A pellet hopper of 1,880 × 1,200 mm stands on four legs, one inside each corner. Heights are from the floor: the levelling foot's plate ends at 80 mm, with the foot's M16 spindle standing 35 mm out of it inside the leg, rails between the legs meet them at 850 mm, and the hopper's upright walls of 2 mm stainless sheet begin at 1,350 mm and rise to 1,600 mm. The sloping sheets below the walls are cut out to suit the leg. A full hopper with its overhanging conveyor puts up to 4 kN on one leg. Pellets and dust reach the upper end, which must be easy to wipe clean. The yearly need is 240 legs.

The leg is joined to stainless sheet and touches the product, so it is 304 as well; a painted steel leg would need a separate joint. Square tube gives flat sides against both walls and square ends for the rails.

I take 50 × 50 × 3 mm. Its section of about 540 mm² carries 4 kN at 7.4 MPa. Buckling is no concern either: as a free cantilever of its whole length, without help from the rails, it would hold about 50 kN.

It runs from 80 to 1,400 mm, so it is sawn to 1,320 mm with square ends. The top 50 mm overlaps the walls and gives room for an upright weld along each. These welds leave one gap: the tube's corner radius of 6 mm leaves a hole about 2.5 mm across in the corner of the walls, where dust would lodge and fall through. So once the cap is on, an unbroken TIG weld with filler runs along its two wall sides and across that corner, and closes the hole from above. It is laid on the hopper, where the cap's upper face is open to the torch, and the leg itself needs no other shape for it. Both ends stay plain, so a cap can close the top against pellets and a threaded plate can close the bottom.

The part in CadQuery (millimetres):

```python
"""Stand leg, upright along Z; z = 0 is its lower end, 80 above the floor."""

import cadquery as cq

WIDTH = 50
WALL = 3
CORNER_R = 6
LEG_LOW = 80
LEG_TOP = 1400  # the cap on it is welded to both walls and across their corner

LENGTH = LEG_TOP - LEG_LOW
BORE = WIDTH - 2 * WALL

outside = cq.Workplane("XY").rect(WIDTH, WIDTH).extrude(LENGTH).edges("|Z").fillet(CORNER_R)
inside = cq.Workplane("XY").rect(BORE, BORE).extrude(LENGTH).edges("|Z").fillet(CORNER_R - WALL)

result = outside.cut(inside)
```
